This piece joins shoulder to elbow in a robot arm, standing to one side. Datum: shoulder axis along x, elbow axis parallel, 560 mm up z; the arm's middle is x = 0.

- Shoulder reducer output: face at x = −92, Ø135; 18 M8 screws from the motor side on Ø106, in sixes at 16° pitch about 0°, 120° and 240° from z.
- Elbow reducer output: face at x = −92, Ø94; nine M8 on Ø74, in threes at 26° pitch about 60°, 180° and 300°.
- Fixed reducer cases, Ø151 and Ø102, start at x = −88.
- Peak torques: 1,500 N·m, 3,000 in a stop, and 612.
- Stop buffers meet it at x, y, z of −101, ±62.5, 90 and −91, ±28, 460.
- A 15 mm harness enters by an M40 fitting, leaves outboard of the elbow and stays reachable.
- Old grease drains behind each output.
- With an axis at zero, a Ø6 gauge pin comes through the neighbour's housing and enters this piece from the +x side, at y, z of 54, 83 for the shoulder and 19, 469 for the elbow.
- Oil mist; 400 a year.

Stiffness matters most here, since all the load hangs on one side. I choose a hollow box in ductile iron, sand-cast, 124 mm wide and 72 deep with 6 mm walls. The harness runs inside it.

At the 3,000 N·m of a stop, the straight 33 mm of the two flanks would see about 135 MPa even if they carried all the bending (2 × 6 × 33 × 59² / 62 = 22,200 mm³). The iron yields near 320.

A 198 × 76 mm opening in the inner face lets a hand reach the harness clips, and a frame round it takes a screwed hatch. The outer face is open beside the elbow, where the harness leaves.

Each hub has a bored seat for its reducer's output, M8 threads 22 mm deep, and a grease room closed by a 9 mm back with an M10 × 1 drain. The stop lugs are cast on the hubs, so no screws hold them against the blow. Hub seats and hatch face the same way and are milled in one set-up.

CAD program (CadQuery, mm):

```python
"""Link. J1, J2 and J3 are the arm's waist, shoulder and elbow axes; the turret turns on J1 and carries the shoulder."""

import math
import cadquery as cq

LINK_LENGTH = 560
PITCH = {5: 0.8, 8: 1.25}
LEAD = 0.5  # lead-in chamfer
DRAFT = 1.2
PRINT = 30  # a cored room runs this far past its mouth
ZERO_D, ZERO_DEPTH = 6, 10  # a gauge pin passes a pair of these reamed holes when the axis is at zero
DRAIN_D = 8
J2_ZERO = (54, 83)  # y, z of the gauge pin from the shoulder axis; J3_ZERO is from the elbow axis
LINK_INNER, LINK_CREASE, LINK_OUTER, LINK_HALF, LINK_CROWN_HALF, LINK_WALL = -114, -147, -186, 62, 40, 6
LINK_RAMPS, LINK_BLEND = (0, 87, 452, 544), 100  # z where the bow leaves one hub, levels, falls and meets the other
LOWER_HUB = dict(back=-134, neck_r=79, cone=(-109, -95), r=95, face=-74.5, lug=107, lug_half=62.5, lug_chamfer=2, room_d=66, outlet=-22)
UPPER_HUB = dict(back=-128.5, neck_r=63, cone=(-111, -98.5), r=76, face=-76.5, lug=-120, lug_half=28, lug_chamfer=5, room_d=44, outlet=10)
HUB_WALL, HUB_LIP_D, HUB_LIP_X = 9, 110, -72.5
OUTPUT_X = -92  # face of the J2 and J3 reducers
MOUTH_HALF, MOUTH_X, LINK_ROOM_Z = 45, -172, (72, 496)  # the harness leaves here and crosses J3 in its sheath, as the motor fills that axis
INLET_Y, INLET_Z = -28, 158  # and enters here, by an elbow that aims the J2 conduit clear of the turret
INLET_THREAD = 40
LINK_DRAIN_X = -135
HATCH_Z, HATCH_L, HATCH_W, HATCH_RIM, HATCH_DEPTH = 314, 226, 104, 14, 4.5
HATCH_SCREW, HATCH_SCREW_DEPTH = 4, 7
FINGER_D, FINGER_Z, FINGER_DEPTH = 28, 196, 7  # a notch under the hatch's edge
LINK_CLIP_X, LINK_CLIP_Z, LINK_EARTH_Y = -166, (255, 370), -22
J3_ZERO = (19, -91)
RV60 = dict(output_d=135, front_d=151, front=4, output_pcd=106, output_screw=8,
            output_angles=[g + a for g in (0, 120, 240) for a in range(-40, 41, 16)])
RV25 = dict(output_d=94, front_d=102, front=4, output_pcd=74, output_screw=8,
            output_angles=[g + a for g in (60, 180, 300) for a in (-26, 0, 26)])
BRANCH = 15
HUBS = ((0, LOWER_HUB, RV60), (LINK_LENGTH, UPPER_HUB, RV25))


def rise(run, angle):
    return run * math.tan(math.radians(angle))


def span(size, middle=0):
    return middle - size / 2, middle + size / 2


def block(xs, ys, zs):
    """A box between limits."""
    (x0, x1), (y0, y1), (z0, z1) = xs, ys, zs
    return cq.Workplane("XY").box(x1 - x0, y1 - y0, z1 - z0, centered=False).translate((x0, y0, z0))


def rod(z, d, a, b):
    """A cylinder along X from a to b, at height z."""
    return cq.Workplane("YZ", origin=(a, 0, z)).circle(d / 2).extrude(b - a)


def tapped(m, depth):
    """The thread, then its core drilled three pitches deeper."""
    return (m, depth), (round(m - PITCH[m] + 0.001, 1), depth + 3 * PITCH[m])


def drill(body, x, points, *steps):
    """Drills holes at (y, z) points, down from a face at x, in steps of (diameter, depth)."""
    for d, depth in steps:
        tool = cq.Workplane("YZ", origin=(x + 0.5, 0, 0)).pushPoints(points).circle(d / 2).extrude(-depth - 0.5)
        body = body.cut(tool)
    return body


def link_beam(wall, a, b):
    """The link's section from a to b: flat toward the arm, crowned outward."""
    half, crown = LINK_HALF - wall, LINK_CROWN_HALF - wall / 3
    crease = half - rise(LINK_INNER - LINK_CREASE, DRAFT)
    beam = (
        cq.Workplane("XY", origin=(0, 0, a))
        .moveTo(LINK_INNER - wall, 0)
        .lineTo(LINK_INNER - wall, half)
        .lineTo(LINK_CREASE, crease)
        .tangentArcPoint((LINK_OUTER + wall, crown), relative=False)
        .lineTo(LINK_OUTER + wall, 0)
        .mirrorX()
        .extrude(b - a)
    )
    z0, z1, z2, z3 = LINK_RAMPS
    bow = (
        cq.Sketch()
        .polygon([(0, z0), (LOWER_HUB["back"] + wall, z0), (LINK_OUTER + wall, z1), (LINK_OUTER + wall, z2),
                  (UPPER_HUB["back"] + wall, z3), (0, z3), (0, z0)])
        .vertices("<X")
        .fillet(LINK_BLEND)
        .reset()
    )
    return beam.intersect(cq.Workplane("XZ").placeSketch(bow).extrude(1.5 * LINK_HALF, both=True))


def link_skin():
    skin = link_beam(0, -10, LINK_LENGTH)
    for z, hub, _ in HUBS:
        back, face, (cone_a, cone_b) = hub["back"], hub["face"], hub["cone"]
        taper = rise(cone_a - back, DRAFT)
        skin = skin.union(
            cq.Workplane("XZ", origin=(0, 0, z))
            .polyline([(back, 0), (back, hub["neck_r"] - taper / 2), (cone_a, hub["neck_r"] + taper / 2),
                       (cone_b, hub["r"]), (face, hub["r"]), (face, 0)])
            .close()
            .revolve(360, (0, 0, 0), (1, 0, 0))
        )
        tip, flank = hub["lug"], hub["lug_half"]
        ease, end = tip - math.copysign(hub["lug_chamfer"], tip), flank - hub["lug_chamfer"]
        skin = skin.union(
            cq.Workplane("YZ", origin=(LINK_INNER - 1, 0, z))
            .polyline([(-flank, 0), (-flank, ease), (-end, tip), (end, tip), (flank, ease), (flank, 0)])
            .close()
            .extrude(face - LINK_INNER + 1)
        )  # stop lug
    return skin.union(rod(LINK_LENGTH, HUB_LIP_D, UPPER_HUB["face"], HUB_LIP_X))


def link_room():
    frame_x = LINK_INNER - HATCH_DEPTH - HATCH_SCREW_DEPTH
    room = (
        link_beam(LINK_WALL, *LINK_ROOM_Z)
        .cut(block((frame_x, LINK_INNER), span(3 * LINK_HALF), span(HATCH_L + 12, HATCH_Z)))  # frame of the hatch
        .cut(rod(FINGER_Z, FINGER_D + 2 * LINK_WALL, frame_x, LINK_INNER))
        .union(block((LINK_CREASE, LINK_INNER + PRINT), span(HATCH_W - 2 * HATCH_RIM), span(HATCH_L - 2 * HATCH_RIM, HATCH_Z))
               .edges("|X").fillet(10))
        .union(block((MOUTH_X, UPPER_HUB["back"]), span(2 * MOUTH_HALF), (LINK_ROOM_Z[1] - 70, LINK_RAMPS[3] + 5))
               .edges("|Z").fillet(3))
        .union(block((LINK_OUTER - PRINT, MOUTH_X + 5), span(2 * MOUTH_HALF), (LINK_RAMPS[2], LINK_RAMPS[3]))
               .edges("|X").fillet(8))
    )
    for z in LINK_CLIP_Z:
        room = room.cut(block((LINK_OUTER, LINK_CLIP_X), (LINK_EARTH_Y - 8, 25), span(20, z)).edges("|X").fillet(6))
    return room


def hub_room(z, hub, r):
    """Room for the front of a reducer, and for grease behind its output."""
    rim, floor = r["front_d"] / 2 + 1, OUTPUT_X + r["front"] - 1
    back, room_r, output_r = hub["back"] + HUB_WALL, hub["room_d"] / 2, r["output_d"] / 2
    return (
        cq.Workplane("XZ", origin=(0, 0, z))
        .moveTo(back, 0)
        .lineTo(back, room_r - 5)
        .tangentArcPoint((5, 5))
        .lineTo(OUTPUT_X, room_r)
        .lineTo(OUTPUT_X, output_r)
        .lineTo(floor - LEAD, output_r)
        .lineTo(floor, output_r + LEAD)
        .lineTo(floor, rim)
        .lineTo(hub["face"] + PRINT, rim)
        .lineTo(hub["face"] + PRINT, 0)
        .close()
        .revolve(360, (0, 0, 0), (1, 0, 0))
    )


link = link_skin().cut(link_room())
for z, hub, r in HUBS:
    link = link.cut(hub_room(z, hub, r))
link = link.cut(
    block((LINK_INNER - HATCH_DEPTH, LINK_INNER + 1), span(HATCH_W + 1), span(HATCH_L + 1, HATCH_Z)).edges("|X").fillet(10.5)
)
link = link.cut(rod(FINGER_Z, FINGER_D, LINK_INNER - FINGER_DEPTH, LINK_INNER))

# reducer screws, gauge pins and outlets
for (z, hub, r), (zero_y, zero_z) in zip(HUBS, (J2_ZERO, J3_ZERO)):
    angles = [math.radians(a) for a in r["output_angles"]]
    screws = [(r["output_pcd"] / 2 * math.sin(a), z + r["output_pcd"] / 2 * math.cos(a)) for a in angles]
    link = drill(link, OUTPUT_X, screws, *tapped(r["output_screw"], 22))
    link = drill(link, hub["face"], [(zero_y, z + zero_z)], (ZERO_D, ZERO_DEPTH), (ZERO_D - 0.2, ZERO_DEPTH + 1))
    link = link.cut(rod(z + hub["outlet"], 10, hub["back"] - 0.5, hub["back"] + HUB_WALL + 0.5))

# inlet and drain
link = drill(link, LINK_INNER, [(INLET_Y, INLET_Z)], (INLET_THREAD + 0.5, LINK_WALL + 0.5))
link = link.cut(
    cq.Workplane("XZ", origin=(LINK_DRAIN_X, LINK_HALF + 0.5, LINK_ROOM_Z[0] + DRAIN_D / 2 + 0.5))
    .circle(DRAIN_D / 2)
    .extrude(LINK_WALL + 2)
)

# hatch screws
hatch = [(y, HATCH_Z + k * (HATCH_L - 2 * HATCH_RIM) / 6) for k in (-3, -1, 1, 3) for y in span(HATCH_W - HATCH_RIM)]
link = drill(link, LINK_INNER - HATCH_DEPTH, hatch, (HATCH_SCREW, HATCH_SCREW_DEPTH + 0.5))

# earth and P-clips; a P-clip's screw lies beside its bundle
clips = [(BRANCH / 2 + 7, z) for z in LINK_CLIP_Z]
link = drill(link, LINK_CLIP_X, [(LINK_EARTH_Y, LINK_CLIP_Z[1]), *clips], *tapped(5, 11))

result = link
```
